A clear, single-use vessel for a gas chromatography sampler takes 15 mL of cold liquid with 5 mL of gas above it; 5 million are needed a year, at most 16 g each. Measured down from the rim, it has a flange 20 mm across and 3.6 mm high, then a neck of at most 16.5 mm with 5 mm of jaw room under the flange from 17.5 mm diameter outwards, ending at 75 to 76 mm; the bore is 12.6 mm, and the body drops into holes of 23.2 to 24 mm. A 20 mm septum is pressed on the rim and a crimp cap's skirt is folded under the flange to 17.6 mm across, with 580 N. It sees 3 bar in use and 10 bar by accident, solvents, 200 °C dry and sudden cooling in air, is drained upside down, and must balance on a level bench.

Solvents, 200 °C and sudden cooling point to borosilicate 3.3. I form it from drawn tube, whose even wall keeps the mass down: neck and bead are rolled on one end, the base is closed in the flame, and the vial is annealed.

A 22.5 mm body clears the tightest hole by 0.35 mm a side and gives 20.9 mL to the brim. With a 1.2 mm wall, hoop stress at 10 bar is 1.0 × 21.3 / 2.4 = 8.9 MPa. A flat base would bend too much, so a 6 mm heel and a 30° cone run in to a small standing ring, with the centre raised 0.3 mm against rocking.

The neck is 15.5 mm, so the bead's 15° underside stays straight in to 17.3 mm, just inside the folded skirt's 17.6 mm. A 30° bevel narrows the rim to a 0.9 mm sealing ring. The shoulder starts 9.5 mm down, which leaves 6.1 mm for the jaws, and its 30° slope drains to the bore.

The part in build123d (millimetres):

```python
"""Vial, standing on z = 0 with its rim up at z = HEIGHT."""

from math import radians, tan
from build123d import *

HEIGHT = 75.5
BODY_D = 22.5
WALL = 1.2  # of tube, shoulder and floor
HEEL_R = 6
BASE_ANGLE = 30
FOOT_D = 10
FOOT_R = 2.5
DIMPLE_D = 7  # keeps the vial from rocking
DIMPLE_H = 0.3
DIMPLE_R = 8
SHOULDER_DROP = 9.5  # from the rim to the root of the neck
SHOULDER_ANGLE = 30
SHOULDER_R = 3
ROOT_R = 1.2
BEAD_D = 20
BEAD_H = 3.6  # from the rim to the corner that the cap is folded round
BEAD_R = 1.2
NECK_D = 15.5
UNDER_ANGLE = 15
UNDER_R = 1.2
BEVEL_ANGLE = 30
RIM_D = 16  # the septum seals between the bevel and the lead-in
RIM_R = 0.5  # fire-polished
BORE_D = 12.6
LEAD_IN = 0.5


def rise(from_d, to_d, angle):
    """Height of a cone between two diameters."""
    return (to_d - from_d) / 2 * tan(radians(angle))


def inset(angle):
    """How far the inside of a bend in the wall lies short of its outside."""
    return WALL * tan(radians(angle / 2))


room_d = BODY_D - 2 * WALL
heel_z = rise(FOOT_D, BODY_D, BASE_ANGLE)
root_z = HEIGHT - SHOULDER_DROP
shoulder_z = root_z - rise(NECK_D, BODY_D, SHOULDER_ANGLE)
room_z = shoulder_z - inset(90 - SHOULDER_ANGLE)
bead_z = HEIGHT - BEAD_H
OUTSIDE = [
    (0, DIMPLE_H),
    (DIMPLE_D / 5, DIMPLE_H, DIMPLE_R),  # crown of the dimple
    (DIMPLE_D / 2, 0, DIMPLE_R - WALL),  # standing ring
    (FOOT_D / 2, 0, FOOT_R),
    (BODY_D / 2, heel_z, HEEL_R),  # heel
    (BODY_D / 2, shoulder_z, SHOULDER_R),  # shoulder
    (NECK_D / 2, root_z, ROOT_R),  # neck
    (NECK_D / 2, bead_z - rise(NECK_D, BEAD_D, UNDER_ANGLE), UNDER_R),
    (BEAD_D / 2, bead_z, BEAD_R),  # bead
    (BEAD_D / 2, HEIGHT - rise(RIM_D, BEAD_D, BEVEL_ANGLE), BEAD_R),
    (RIM_D / 2, HEIGHT, RIM_R),  # sealing rim
]
INSIDE = [
    (0, WALL + DIMPLE_H),
    (DIMPLE_D / 5, WALL + DIMPLE_H, DIMPLE_R),  # floor
    (DIMPLE_D / 2, WALL, DIMPLE_R - WALL),
    (FOOT_D / 2 - inset(BASE_ANGLE), WALL, FOOT_R - WALL),
    (room_d / 2, heel_z + inset(90 - BASE_ANGLE), HEEL_R - WALL),  # heel
    (room_d / 2, room_z, SHOULDER_R - WALL),  # shoulder
    (BORE_D / 2, room_z + rise(BORE_D, room_d, SHOULDER_ANGLE), ROOT_R + WALL),  # bore
    (BORE_D / 2, HEIGHT - LEAD_IN, RIM_R),  # lead-in
    (BORE_D / 2 + LEAD_IN, HEIGHT, RIM_R),
]

corners = OUTSIDE + INSIDE[::-1]
with BuildPart() as vial:
    with BuildSketch(Plane.XZ) as section:
        Polygon(*[corner[:2] for corner in corners], align=None)
        for r, z, radius in corners[1:-1]:
            fillet(section.vertices().sort_by_distance((r, z, 0))[0], radius)
    revolve(axis=Axis.Z)

result = vial.part
```
